Design the base for a satellite antenna's mast on a crop-spraying drone. The mast is a 6 mm round rod and stands upright on the body's 3 mm top plate. Midway on either side of it, 31 mm from its axis, are two M4 x 12 button-head screws that already hold an arm clamp under the plate; the base shares them, and they must keep at least 5 mm of thread in that clamp. Antenna and seat weigh about 50 g and sit some 125 mm above the plate. They see rotor vibration and 3 g landings, in damp air with traces of spray. The yearly need is 600.

The screws decide the thickness: 12 mm less 3 mm of plate and 5 mm of thread leaves 4 mm for the foot. It is a slot-shaped bar, 11 mm wide and 73 mm long, with a 4.5 mm hole at each end.

A 3 g landing puts only 50 g × 3 g × 125 mm, about 0.2 N m, on the mast, so a small boss will do. It is 10 mm across and 14 mm high. Its bore is 10 mm deep and 6.1 mm wide, which leaves a thin glue line round the rod; the 4 mm of metal below gives the mast a firm seat.

I mill it from 6061. Outline, boss and all holes are open from above, so one holding makes everything but the underside and keeps the bore square to the foot. It is anodised.

The part in build123d (millimetres):

```python
"""Mast foot."""

from typing import NamedTuple
from build123d import *

CLAMP_SCREW = 31
BOND = 0.1  # glue line
MAST_D = 6
UP = (Align.CENTER, Align.CENTER, Align.MIN)
Z = Vector(0, 0, 1)
PITCH = {3: 0.5, 4: 0.7, 5: 0.8, 6: 1}
CLEAR = {3: 3.4, 4: 4.5, 5: 5.5}
BOTH = (1, -1)


class Drilling(NamedTuple):
    """A hole: kind is plain, reamed, tapped, spot (a flat spot face) or dimple; depth is that of its full diameter or thread."""
    at: tuple
    way: Vector
    d: float
    depth: float
    kind: str = "plain"
    through: bool = True

    @property
    def core_depth(self):
        return self.depth + (0 if self.through or self.kind != "tapped" else 3 * PITCH[self.d])

    def solid(self):
        if self.kind == "dimple":
            return Solid.make_cone(self.d / 2, 0, self.d / 2, Plane(self.at, z_dir=self.way))
        hole = Solid.make_cylinder(self.d / 2, self.depth, Plane(self.at, z_dir=self.way))
        if self.core_depth > self.depth:
            return hole.fuse(Solid.make_cylinder((self.d - PITCH[self.d]) / 2, self.core_depth, Plane(self.at, z_dir=self.way)))
        return hole


def holes(drillings):
    return [h.solid() for h in drillings]


FOOT_T, FOOT_BOSS, FOOT_W = 4, 14, 11
MAST_FOOT_HOLES = [*(Drilling((0, s * CLAMP_SCREW, FOOT_T), -Z, CLEAR[4], FOOT_T) for s in BOTH), Drilling((0, 0, FOOT_BOSS), -Z, MAST_D + BOND, FOOT_BOSS - FOOT_T, "spot", False)]

with BuildPart() as part:
    with BuildSketch():
        SlotCenterToCenter(2 * CLAMP_SCREW, FOOT_W, rotation=90)
    extrude(amount=FOOT_T)
    Cylinder(FOOT_W / 2 - 0.5, FOOT_BOSS, align=UP)
    add(holes(MAST_FOOT_HOLES), mode=Mode.SUBTRACT)

result = part.part
```
